Under the overhead rail of a massage station a thin sheet cover hides the guides. Two lengthwise bearers hold it up, and a carriage runs past them above and below.

Measured along the rail from the canopy's middle:

- Each bearer hangs from two M6 threads above it, at −700 and +856 mm. The saddle sweeps everything between them, so no support is possible there.
- The cover is screwed on from below with M4 screws at −960, −390, 190, 260 and 960 mm.
- The saddle passes 32.8 mm above the cover's upper face.
- The carriage's ends pass 7 mm below the cover's screw heads, so sag must stay under 1 mm.
- The cover weighs 2.8 kg, shared by both bearers.
- Length available: 2,008 mm.

Forty are needed each year, for dry indoor use.

With supports 1,556 mm apart, stiffness for little weight decides the section. I take square aluminium tube, 25.4 mm with a 3.175 mm wall, sawn to 2,000 mm.

Tube and half the cover weigh about 14 N per metre, so the sag is 5wL⁴/384EI = 0.7 mm. The height leaves 7.4 mm under the saddle.

The M6 hanging screws sit inside the tube. Their heads go in through 12 mm holes in the lower wall and bear on the upper wall, which has 6.6 mm holes. Nothing then stands out below the tube.

The lower wall is tapped M4 for the cover. Its 3.175 mm gives about four and a half turns of thread, enough for a light sheet and without nuts that nobody could reach. All holes are drilled in one jig, so both bearers line up with the cover.

CAD program (CadQuery, mm):

```python
"""Strip bearer."""

import cadquery as cq

CLEAR = {2.5: 2.9, 3: 3.4, 4: 4.5, 5: 5.5, 6: 6.6, 8: 9, 10: 11}
TUBE_ACCESS = 12
BEARER = (25.4, 25.4, 3.175)  # w, h, wall
BEARER_LENGTH = 2000
HANGERS_X = (-700, 856)
STRIP_SCREWS = (-960, -390, 190, 260, 960)


def drill(d, depth, z, spots):
    """Drills along z, starting at height z; a negative depth goes down."""
    return (
        cq.Workplane("XY", origin=(0, 0, z))
        .pushPoints([(x, 0) for x in spots])
        .circle(d / 2)
        .extrude(depth)
    )


def make_tube(tube, length):
    w, h, wall = tube
    bore = (
        cq.Workplane("XY")
        .box(length, w - 2 * wall, h - 2 * wall)
        .edges("|X")
        .fillet(0.5 * wall)
    )
    return (
        cq.Workplane("XY")
        .box(length, w, h)
        .edges("|X")
        .fillet(1.5 * wall)
        .cut(bore)
    )


w, h, wall = BEARER

bearer = (
    make_tube(BEARER, BEARER_LENGTH)
    .cut(drill(CLEAR[6], -wall, h / 2, HANGERS_X))
    .cut(drill(TUBE_ACCESS, wall, -h / 2, HANGERS_X))
    .cut(drill(4, wall, -h / 2, STRIP_SCREWS))
)

result = bearer
```
